- Closes the open top of a motor's terminal box. 12 a year.
- Datum: the middle of the box's top face, x along it.
- The box is 240 × 80 mm outside. Its room is 200 × 64 mm with 11 mm corners.
- Tapped M4 holes wait at x ±98, y ±35.
- The box's own fixing screws have heads 8.5 mm across and 5 mm high on the same face, at x ±111, y ±31. The box must stay fixed when the cover comes off.
- Inside are 560 V terminals, 24 mm below the top face, and thin leads that rise to about 7 mm below it.
- The motor swings with its leg. Clean indoor air.

A service technician should open the box without loosening it from the motor. The cover therefore stops short of the box's own screws: at 212 mm long it ends 0.75 mm before their heads. It still overlaps the room by 6 mm at each end and 8 mm along each side.

Leads pass only about 7 mm below, so nothing may hang from the inner face. A flat plate does that, and no wire is fixed to it. I make it 3 mm thick in aluminium, stiff enough to stay flat between screws 196 mm apart.

Four 4.5 mm holes take M4 screws. Outline, 4 mm corners and holes are all laser cut in one go, with no bend or second set-up. The plate is powder coated outside only, and its bare inner face earths it on the box.

The part in CadQuery (millimetres):

```python
"""Terminal cover."""

import cadquery as cq

CLEAR = {3: 3.4, 4: 4.5, 5: 5.5, 6: 6.6, 8: 9, 10: 11, 12: 13.5, 16: 17.5, 20: 22, 24: 26}
BOX_W = 80
COVER_L, COVER_T, COVER_SCREWS = 212, 3, [(x, y) for x in (-98, 98) for y in (-35, 35)]


def make_terminal_cover():
    """No wire is fixed to it."""
    return (
        cq.Workplane("XY")
        .box(COVER_L, BOX_W, COVER_T, centered=(True, True, False))
        .edges("|Z")
        .fillet(4)
        .faces(">Z")
        .workplane(origin=(0, 0, COVER_T))
        .pushPoints(COVER_SCREWS)
        .hole(CLEAR[4])
    )


result = make_terminal_cover()
```
